This part carries the two bearings of a robot's drive wheel on its suspension arm. All distances run outward from the arm's outer face.

- The arm is 12 mm thick with an 80.01 mm bore, which also centres the gear reducer on its other side. The reducer's pilot takes the inner 3 mm.
- Eight M6 screws come through the arm on a 100 mm circle and reach 13 mm past its face.
- Two 6008 bearings, 68 mm outside, lie at 8 to 23 mm and 35 to 50 mm, with a loose spacer between their outer rings.
- A 3 mm cover ring, 114 mm across, holds the outer bearing in with four M4 screws on a 102 mm circle.
- The wheel hub's flange starts at 54 mm.

The wheel puts up to 1,300 N of radial load on the hub at 76 mm. Expect dust and floor-cleaning damp. Yearly need: 2,000.

Reducer shaft and wheel hub must run on one axis, so the housing centres itself in the same bore as the reducer. A 79.99 mm spigot, 5 mm long, enters the arm from outside.

The bearing seat is 67.99 mm, to K7, and runs 42 mm deep from the outer end. That takes both bearings and their 12 mm spacer against one shoulder with a 62 mm bore. Seat and spigot are turned in one chucking.

With bearing centres 27 mm apart, the outer one takes 1,300 x 60.5 / 27 = 2.9 kN. Over 68 x 15 mm that is 2.9 MPa, so S235 tube is enough. Zinc plating keeps off the damp.

The outside is 115 mm, which leaves 4.5 mm of wall beyond both screw circles. The M6 threads are 16 mm deep for the 13 mm of screw. The M4 threads sit at angles between them.

The part in CadQuery (millimetres):

```python
"""Hub housing. z runs outward from the spigot's inner end; the arm's outer face is at z = 5."""

import math
import cadquery as cq


def circle_of(diameter, count, start=0):
    turns = [math.radians(start + 360 * k / count) for k in range(count)]
    return [(diameter / 2 * math.cos(a), diameter / 2 * math.sin(a)) for a in turns]


PITCH = {3: 0.5, 4: 0.7, 5: 0.8, 6: 1, 8: 1.25, 10: 1.5, 12: 1.75}  # ISO 261 coarse
CORE = {3: 2.5, 4: 3.3, 5: 4.2, 6: 5, 8: 6.8, 10: 8.5, 12: 10.2}
PILOT_R = 39.995
CAP_SCREWS_OF_HUB = circle_of(102, 4, 45)
REDUCER_BOLTS = circle_of(100, 8, 22.5)
HOUSING_PROFILE = [(31, 0), (39.5, 0), (PILOT_R, 0.5), (PILOT_R, 5), (57, 5), (57.5, 5.5), (57.5, 54.5), (57, 55), (34.5, 55), (33.995, 54.5), (33.995, 13), (31, 13)]  # seat K7


def turned(profile, plane="XZ"):
    """Revolves (radius, height) corners about the plane's upright axis."""
    return cq.Workplane(plane).polyline(profile).close().revolve(360, (0, 0, 0), (0, 1, 0))


def tapped(body, level, way, points, size, depth):
    """Blind tapped holes, drilled three pitches deeper than the thread; way is the sense of drilling along z."""
    core, drilled = CORE[size] / 2, depth + 3 * PITCH[size]
    profile = [(0, 0), (size / 2, 0), (size / 2, depth), (core, depth), (core, drilled), (0, drilled + 0.6 * core)]
    tool = turned(profile, cq.Plane(origin=(0, 0, level), xDir=(1, 0, 0), normal=(0, -way, 0)))
    for x, y in points:
        body = body.cut(tool.translate((x, y, 0)))
    return body


part = turned(HOUSING_PROFILE)
part = tapped(part, 5, 1, REDUCER_BOLTS, 6, 16)
part = tapped(part, 55, -1, CAP_SCREWS_OF_HUB, 4, 10)

result = part
```
